We need the frame that joins the two jaw shafts of a crane-hung grab and hangs it from the rotator adapter.

Datum: midway between the shafts, on their line.
- Shafts: parallel, at 142.5 mm to each side. They sit in bosses of 76 mm outside diameter, just beyond the jaws' hubs.
- The jaws' hubs end 195 mm each way along the shafts. Pin heads sweep past at up to 191 mm. The jaws' levers reach 180 mm, and rise to 210 mm above the datum under the frame.
- A cylinder crosses between the jaws; its fittings rise to 264 mm above the datum.
- Adapter on top: 88 mm spigot and four M16 on a 180 mm circle, at 45° to the shafts. Its disc is 228 mm across.
- A dee shackle with a 19 mm pin and a 27 mm gap hangs on one side.

Loads: 44 kN hanging, and 160 kN pushing the shafts apart, half at each end. It works outdoors and takes knocks. 150 a year.

The shafts try to part with 80 kN at each end, so each side needs an unbroken tie between its two bosses. I fold one 20 mm S355MC plate into an inverted U: laser-cut, four bends, no welded corner in the load path.

The cheeks' inner faces stand at 198 mm, 7 mm clear of the pin heads. The top's underside is at 270 mm, 6 mm over the cylinder's fittings. Shoulders sloping at 38° bring the cheeks in to a flat top for the adapter, and clear the levers by 5 mm. Bends have a 30 mm inside radius, 1.5 times the thickness. That takes the cold-forming grade, S355MC: ordinary S355 this thick needs about 50 mm, and may crack at 30.

Each boss hole is 76.4 mm, in a lobe of 48 mm radius. Below an 88 mm square window the tie is 76 mm deep, less the 21 mm shackle hole on one side. There, 80 kN gives 73 N/mm² of pull and 76 of bending, as the load runs 18 mm below the strip's middle: 149 N/mm² in all, ignoring the metal above the window.

The part in CadQuery (millimetres):

```python
"""Head plate."""

from math import asin, atan2, cos, degrees, hypot, radians, sin, tan
import cadquery as cq

FIT_UP = 0.2  # gap between cut or machined pieces that are welded
SHAFT_X = 142.5
M16_HOLE = 17.5
HEAD_T, HEAD_Y, HEAD_TOP, HEAD_W = 20, 218, 290, 228  # the cheeks stand 7 clear of the yoke pins' heads
HEAD_CROWN, SHOULDER, HEAD_BEND_R = 118, 38, 30  # from the middle to the upper folds' sharp corners (the flat ends at 101), the shoulders' slope, and the folds' inside radius
HEAD_WAIST, HEAD_WAIST_R, LOBE_R, HEAD_HEM = 150, 90, 48, -20
WINDOW, WINDOW_Z, WINDOW_R = 88, 100, 6
HEAD_BOSS_D = 76
FLANGE_PCD = 180
SPIGOT_D = 88
SHACKLE_Z = 18
SHACKLE_HOLE = 21


def polar(r, angle, centre=(0, 0)):
    return centre[0] + r * cos(radians(angle)), centre[1] + r * sin(radians(angle))


def belt(circles):
    """The outline drawn taut round circles (x, y, r), anticlockwise; r is negative in a hollow and 0 at a corner."""
    runs = []
    for (x0, y0, r0), (x1, y1, r1) in zip(circles, circles[1:] + circles[:1]):
        way = degrees(atan2(y1 - y0, x1 - x0) - asin((r1 - r0) / hypot(x1 - x0, y1 - y0)))
        runs.append((polar(r0, way - 90, (x0, y0)), polar(r1, way - 90, (x1, y1))))
    outline = cq.Workplane("XZ").moveTo(*runs[0][0])
    for (start, end), after, circle in zip(runs, runs[1:] + runs[:1], circles[1:] + circles[:1]):
        outline = outline.lineTo(*end)
        if circle[2]:
            outline = outline.tangentArcPoint(after[0], relative=False)
    return outline.close()


def head_face(top):
    """The head's outline seen along the shafts, up to the height top."""
    half = HEAD_W / 2
    right = [(SHAFT_X - LOBE_R - 12, HEAD_HEM - 12, -12), (SHAFT_X, 0, LOBE_R), (half + HEAD_WAIST_R, HEAD_WAIST, -HEAD_WAIST_R), (half, top, 0)]
    return belt(right + [(-x, z, r) for x, z, r in reversed(right)])


FLANGE_HOLES = [polar(FLANGE_PCD / 2, 45 + 90 * i) for i in range(4)]


def fold(inset, radius):
    y, top, crown = HEAD_Y - inset, HEAD_TOP - inset, HEAD_CROWN - inset * tan(radians(SHOULDER / 2))
    side = [(y, -2 * LOBE_R - inset), (y, top - (y - crown) * tan(radians(SHOULDER))), (crown, top)]
    return (
        cq.Workplane("YZ")
        .polyline(side + [(-y, z) for y, z in reversed(side)])
        .close()
        .extrude(SHAFT_X + 2 * LOBE_R, both=True)
        .edges("|X")
        .edges("not <Z")
        .fillet(radius)
    )


bosses = (
    cq.Workplane("XZ")
    .pushPoints([(-SHAFT_X, 0), (SHAFT_X, 0)])
    .circle(HEAD_BOSS_D / 2 + FIT_UP)
    .extrude(HEAD_Y, both=True)
)
window = (
    cq.Workplane("XY")
    .box(WINDOW, 2 * HEAD_Y, WINDOW)
    .edges("|Y")
    .fillet(WINDOW_R)
    .translate((0, 0, WINDOW_Z))
)
shackle = cq.Workplane("XZ").center(0, SHACKLE_Z).circle(SHACKLE_HOLE / 2).extrude(HEAD_Y)

plate = (
    fold(0, HEAD_BEND_R + HEAD_T)
    .cut(fold(HEAD_T, HEAD_BEND_R))
    .intersect(head_face(HEAD_TOP + 1).extrude(HEAD_Y + 1, both=True))
    .cut(bosses)
    .cut(window)
    .cut(shackle)
)
plate = (
    plate.faces(">Z")
    .workplane(origin=(0, 0, HEAD_TOP))
    .hole(SPIGOT_D + 2 * FIT_UP, HEAD_T)
    .pushPoints(FLANGE_HOLES)
    .hole(M16_HOLE, HEAD_T)
)

result = plate
```
